A pivot that turns a terminal cover and a contact leaf together through 90°, and holds them at both ends. Heights are above the case top, on the turning axis; mm.

- Roof: 14 to 16, hole Ø11.75. Its underside has two crossed grooves, 0.9 deep and 2.8 wide with 40° flanks, one for each end position.
- Shelf: top at 7.2, 1.7 thick, hole Ø3.75.
- Chamber between them: 12.6 from the axis to the nearest wall.
- Cover: underside at 16.3, with a key 8 × 6.6, corners 1.2, reaching down 1.7. Held by a 2.2 tapping screw ending at 6.2. Closed, the key's long side lies square to the groove in use.
- Leaf: 0.25 thick, top face at 10.44, holes Ø5.2 on the axis and Ø1.5 at ±4.8 along the key. Pushes up with 2 to 4 N at each end.
- Finger force 30 from the axis: 2 to 10 N. Hands also press from above.
- 20,000 a year; up to 50 °C.

Bearing, latch and leaf carrier can be one moulding if the plastic is springy and doesn't creep, so I take glass-filled PBT.

An 11.5 mm journal runs in the roof and a 3.5 mm spigot in the shelf. A 13.6 mm collar takes the leaf's upward push against the roof. A shoulder 0.1 mm above the shelf takes a hand's push.

Two curved arms, 3.4 × 1.6 mm, reach 85° round at 10.4 mm radius. Their noses stand 0.7 mm into the grooves. Leaving a groove strains the root 3 × 1.6 × 0.7 / (2 × 15.4²) = 0.7 %, against about 1.2 % allowed, and a 1.5 mm root fillet helps. Each arm then pushes with about 6 N, which on 40° flanks, with friction of about 0.25, gives about 6 N at the finger. At rest the noses clear the groove's bottom, so the arms are unloaded.

The oblong socket takes the key with 0.1 mm of play, above a 1.9 mm pilot hole. Two 1.4 mm pegs pass through the leaf and are hot staked to 2.4 mm heads.

The part in build123d (millimetres):

```python
"""Pivot."""

from math import cos, radians, sin
from build123d import *

WALL = 2
PLAY = 0.1
HOUSING_H = 16
SHELF_TOP = 7.2
ROOF = HOUSING_H - WALL
PLATE_TOP = 9.3
COVER_GAP = 0.3
KEY_L = 8
KEY_W = 6.6
KEY_H = 1.7
KEY_R = 1.2
COVER_LEVEL = HOUSING_H + COVER_GAP
JOURNAL_D, COLLAR_D, COLLAR_LEVEL, COLLAR_GAP = 11.5, 13.6, 12, 0.05
PIN_D, SPIGOT_D, SPIGOT_END, PILOT_D = 5, 3.5, 5, 1.9
SPRING_R, SPRING_W, SPRING_T, SPRING_SPAN, SPOKE_SPAN, SPRING_ROOT_R = 10.4, 3.4, 1.6, 85, 40, 1.5  # detent arms: 3 to 9 N at the cover's end
NOSE_D, NOSE_BASE, NOSE_H, NOSE_ANGLE = 0.8, 2.8, 1.1, 32
RIDGE_L, RIDGE_W, PEG_X, PEG_D, STAKE_D, STAKE_H = 12.4, 3.6, 4.8, 1.4, 2.4, 0.6
BRIDGE_T = 0.25
BEND = 6.5
WIPER_AT, WIPER_D, WIPER_H = 6.4, 1.2, 0.3  # contact dimples, as shallow as spring-hard strip asks
WIPER_LIFT = 0.2  # how far the leaf's dimples are lifted, by what they press on, from where they are drawn
BRIDGE_LEVEL = PLATE_TOP - WIPER_LIFT + (WIPER_AT + WIPER_D / 2) * sin(radians(BEND)) + (BRIDGE_T + WIPER_H) * cos(radians(BEND))
STANDING = (Align.CENTER, Align.CENTER, Align.MIN)
HANGING = (Align.CENTER, Align.CENTER, Align.MAX)
staked = True

# Held between the roof and the shelf. It carries the bridge on two staked pegs; z counts from the top of the case
with BuildPart() as pivot:
    for diameter, low, high in ((JOURNAL_D, COLLAR_LEVEL, HOUSING_H), (COLLAR_D, COLLAR_LEVEL, ROOF - COLLAR_GAP),
                                (PIN_D, SHELF_TOP + PLAY, ROOF), (SPIGOT_D, SPIGOT_END, ROOF)):
        with BuildSketch(Plane.XY.offset(low)):
            Circle(diameter / 2)
        extrude(amount=high - low)

    # Two springy arms, whose noses click into the roof's grooves
    with BuildLine(mode=Mode.PRIVATE):
        spring = CenterArc((0, 0), SPRING_R, NOSE_ANGLE - 90, -SPRING_SPAN - SPOKE_SPAN)
    root = spring @ (SPRING_SPAN / (SPRING_SPAN + SPOKE_SPAN))
    with BuildSketch(Plane.XY.offset(COLLAR_LEVEL)) as arms:
        with PolarLocations(0, 2):
            SlotArc(spring, SPRING_W)
            Polygon((0, 0), spring @ 1, root, align=None)
        fillet([arms.vertices().sort_by_distance(side * root)[0] for side in (-1, 1)], SPRING_ROOT_R)
    extrude(amount=SPRING_T)
    with Locations((0, 0, COLLAR_LEVEL + SPRING_T)), PolarLocations(SPRING_R, 2, NOSE_ANGLE - 90):
        Cone(NOSE_BASE / 2, NOSE_D / 2, NOSE_H, align=STANDING)

    # The bridge's seat and pegs, and the socket for the cover's key
    seat = Plane.XY.offset(BRIDGE_LEVEL).rotated((0, 0, NOSE_ANGLE))
    with BuildSketch(seat):
        Rectangle(RIDGE_L, RIDGE_W)
    extrude(amount=COLLAR_LEVEL - BRIDGE_LEVEL)
    with Locations(seat), GridLocations(2 * PEG_X, 0, 2, 1):
        Cylinder(PEG_D / 2, BRIDGE_T if staked else BRIDGE_T + STAKE_H * (STAKE_D / PEG_D) ** 2, align=HANGING)
        if staked:
            with Locations((0, 0, -BRIDGE_T)):
                Cylinder(STAKE_D / 2, STAKE_H, align=HANGING)
    with BuildSketch(Plane.XY.offset(COVER_LEVEL)):
        RectangleRounded(KEY_L + PLAY, KEY_W + PLAY, KEY_R, rotation=NOSE_ANGLE)
    extrude(amount=-KEY_H, mode=Mode.SUBTRACT)
    with Locations((0, 0, COVER_LEVEL)):
        Hole(PILOT_D / 2)

result = pivot.part
```
